We need a stiffener for the right edge of a small robot's deck, one a year. The deck is a PVC sheet, 620 × 180 × 4 mm, held only on its centre line, at 63, 279 and 474 mm from its rear edge. Left alone, its edges sag under load.

From the same rear edge, the deck has countersunk 3.4 mm holes for you at 17 and 551 mm, both 13 mm in from the right edge. Lock nuts 5.5 mm across flats must fit underneath.

Worst load: 20 N straight down on the deck above your part, midway between the two holes. Between them it may sag by 1.5 mm at most.

Stay under the deck and no more than 20 mm below it. The front guard's flange begins at 591 mm. It is used indoors and outdoors in dry weather, in plain view.

The load stands in the middle of a 534 mm span, so the part needs height more than mass. A stock angle of 15 × 15 × 2 mm in 6063-T6 has it, and only wants sawing and drilling.

One flange lies under the deck and takes the screws. The other hangs down at the outer edge, 5 mm inside the deck's, and leaves room for the nuts.

If the rail carries the 20 N alone, hung from its two screws, it sags 20 × 534³ / (48 × 69,000 × 760) = 1.2 mm. The 760 mm⁴ allow for an angle's yielding sideways as well. The stress is about 32 MPa, which is low.

It is 548 mm long, which puts both 3.4 mm holes 7 mm from its ends and stops it 33 mm short of the guard's flange. Paint finishes it.

The model, in build123d:

```python
"""Right rail. x runs forward from 306 mm ahead of the deck's rear edge, y to the left from its centre line, z up from its underside."""

from collections import namedtuple
from build123d import *

RIGHT = -1
LEFT = 1
SIDES = (RIGHT, LEFT)
RAIL_REAR, RAIL_FRONT, RAIL_Y, RAIL_SIZE, RAIL_T = -296, 252, 85, 15, 2
RAIL_SCREW_X, EDGE_SCREW_Y = (-289, 245), 77
CONTROLLER_AT = (-252, 47)
CONTROLLER_HOLES = [(x, y) for x in (-27, 27) for y in (-34, 32)]
UP = (0, 0, 1)
DOWN = (0, 0, -1)
AHEAD = (1, 0, 0)
TO_LEFT = (0, 1, 0)
CUT = Mode.SUBTRACT
CLEARANCE = {3: 3.4, 4: 4.5, 5: 5.5, 6: 6.6}
COUNTERSINK = 2.24  # ISO 10642 head, in diameters
POINT = 0.3  # a drill's point, in diameters
Drilled = namedtuple("Drilled", "at along d depth tap thread sink ream flat blind", defaults=(0, 0, 0, False, False, False))


def facing(at, axis=UP, x=None):
    """The plane at a point whose z runs along the axis."""
    return Plane(at, x_dir=x or (TO_LEFT if abs(Vector(axis).X) > 0.99 else AHEAD), z_dir=axis)


def outline(corners, plane=Plane.XY):
    """A sketch through corners (x, y) or (x, y, radius)."""
    with BuildSketch(plane) as sketch:
        Polygon(*[c[:2] for c in corners], align=None)
        for x, y, *radius in corners:
            if radius:
                fillet(sketch.vertices().sort_by_distance((x, y, 0))[0], radius[0])
    return sketch.sketch


def slab(corners, start, end, plane=Plane.XY, mode=Mode.ADD):
    """Extrudes an outline between two heights over the plane."""
    extrude(outline(corners, plane.offset(start)), amount=end - start, dir=plane.z_dir, mode=mode)


def turn(profile, plane=Plane.XY, mode=Mode.ADD):
    """Revolves a profile (radius, z) about the plane's z axis."""
    revolve(outline(profile, Plane(plane.origin, plane.x_dir, -plane.y_dir)), Axis(plane.origin, plane.z_dir), mode=mode)


def clear(at, along, screw, depth, sunk=False):
    return Drilled(at, along, CLEARANCE[screw], depth, sink=COUNTERSINK * screw * sunk)


def drill(holes):
    """Cuts holes. Threads are plain, at their major diameter; a blind one ends in the drill's point."""
    for h in holes:
        r = h.d / 2
        wall = [(h.tap / 2, 0), (h.tap / 2, h.thread)] + [(r, h.thread), (r, h.depth)] * (h.depth > h.thread) if h.tap else [(r, 0), (r, h.depth)]
        if h.sink:
            wall[:1] = [(h.sink / 2, 0), (wall[0][0], h.sink / 2 - wall[0][0])]
        point = POINT * h.d if h.blind or h.tap and h.depth > h.thread else 0
        turn([(0, 0), *wall, (0, h.depth + point)], facing(h.at, h.along), CUT)


RAIL_SCREWS = [(x, side * EDGE_SCREW_Y) for side in SIDES for x in RAIL_SCREW_X]
CONTROLLER_SCREWS = [(CONTROLLER_AT[0] + x, CONTROLLER_AT[1] + y) for x, y in CONTROLLER_HOLES]


def rail_holes(side):
    """The left rail also takes two screws of the controller."""
    return [clear((x, y, 0), DOWN, 3, RAIL_T) for x, y in RAIL_SCREWS + CONTROLLER_SCREWS if side * y > RAIL_Y - RAIL_SIZE]


side = RIGHT

edge, inner = side * RAIL_Y, side * (RAIL_Y - RAIL_T)
with BuildPart() as rail:
    slab([(edge, 0), (edge, -RAIL_SIZE), (inner, -RAIL_SIZE), (inner, -RAIL_T), (side * (RAIL_Y - RAIL_SIZE), -RAIL_T), (side * (RAIL_Y - RAIL_SIZE), 0)], RAIL_REAR, RAIL_FRONT, Plane.YZ)
    drill(rail_holes(side))

result = rail.part
```
